Three motor leads, each 1.8 mm thick and 1.9 mm apart, lie side by side along the flat top of a quadcopter's arm, their upper sides 2.55 mm above it, and need a cover against grass, gravel and the propeller's wash from 50 to 100 mm from the craft's centre. The arm narrows from 13.9 to 12.9 mm over that length and may not be drilled there. A repairer must be able to take the cover off beside the field, and the craft use 8,000 a year.

The cover has the same section all along, so it is simply sawn from a polycarbonate profile in 50 mm lengths, with no tool for each piece. Polycarbonate takes knocks from stones without splitting.

It is 12 mm wide, which keeps it inside the arm's narrowest 12.9 mm. The leads take up 5.6 mm across and reach 2.55 mm high. The hollow is 6.6 mm wide at its ceiling and 3 mm high, so they lie free with 0.45 mm above them. The roof is 1 mm thick, and the sides slope, so that grass slides off.

Since the arm may not be drilled, the cover is held by double-sided tape. Its two feet are 1.4 mm wide and give 2 x 1.4 x 50 = 140 mm² to stick on. That holds against wind, and a repairer can still peel it off.

The part in build123d (millimetres):

```python
"""Wire cover. X runs outward along the arm from the cover's inner end, 50 mm from the craft's centre; Z = 0 is the arm's top."""

import math
from build123d import *

COVER_LENGTH = 50
COVER_W = 12
COVER_H = 4
COVER_TOP = 7.6
COVER_WALL = 1


def outline(corners, radius=0.0, plane=Plane.XY):
    """A face through corners (a, b) or (a, b, radius), facing along the plane's normal."""
    if sum(p[0] * q[1] - q[0] * p[1] for p, q in zip(corners, corners[1:] + corners[:1])) < 0:
        corners = corners[::-1]
    turns = []
    for before, here, after in zip(corners[-1:] + corners[:-1], corners, corners[1:] + corners[:1]):
        p, r = Vector(*here[:2]), here[2] if len(here) > 2 else radius
        a, b = (Vector(*before[:2]) - p).normalized(), (Vector(*after[:2]) - p).normalized()
        half = math.acos(max(-1, min(1, a.dot(b)))) / 2
        back = r / math.tan(half)
        turns.append((p + a * back, p + (a + b).normalized() * (r / math.sin(half) - r), p + b * back) if back > 1e-4 else (p, None, p))
    edges = []
    for (start, middle, end), (following, _, _) in zip(turns, turns[1:] + turns[:1]):
        if middle is not None:
            edges.append(Edge.make_three_point_arc(start, middle, end))
        if (following - end).length > 1e-6:
            edges.append(Edge.make_line(end, following))
    return plane.from_local_coords(Face(Wire(edges)))


def about_y(half):
    return half + [(-p[0], *p[1:]) for p in half[::-1] if p[0]]


COVER_HALF = [(COVER_TOP / 2, COVER_H), (COVER_W / 2, COVER_H - 2.2), (COVER_W / 2, 0), (COVER_W / 2 - 1.4, 0), (COVER_W / 2 - 1.4, COVER_H - 2.3), (COVER_TOP / 2 - 0.5, COVER_H - COVER_WALL)]
COVER_SECTION = about_y(COVER_HALF)

with BuildPart() as cover:
    extrude(outline(COVER_SECTION, plane=Plane.YZ), COVER_LENGTH)

result = cover.part
```
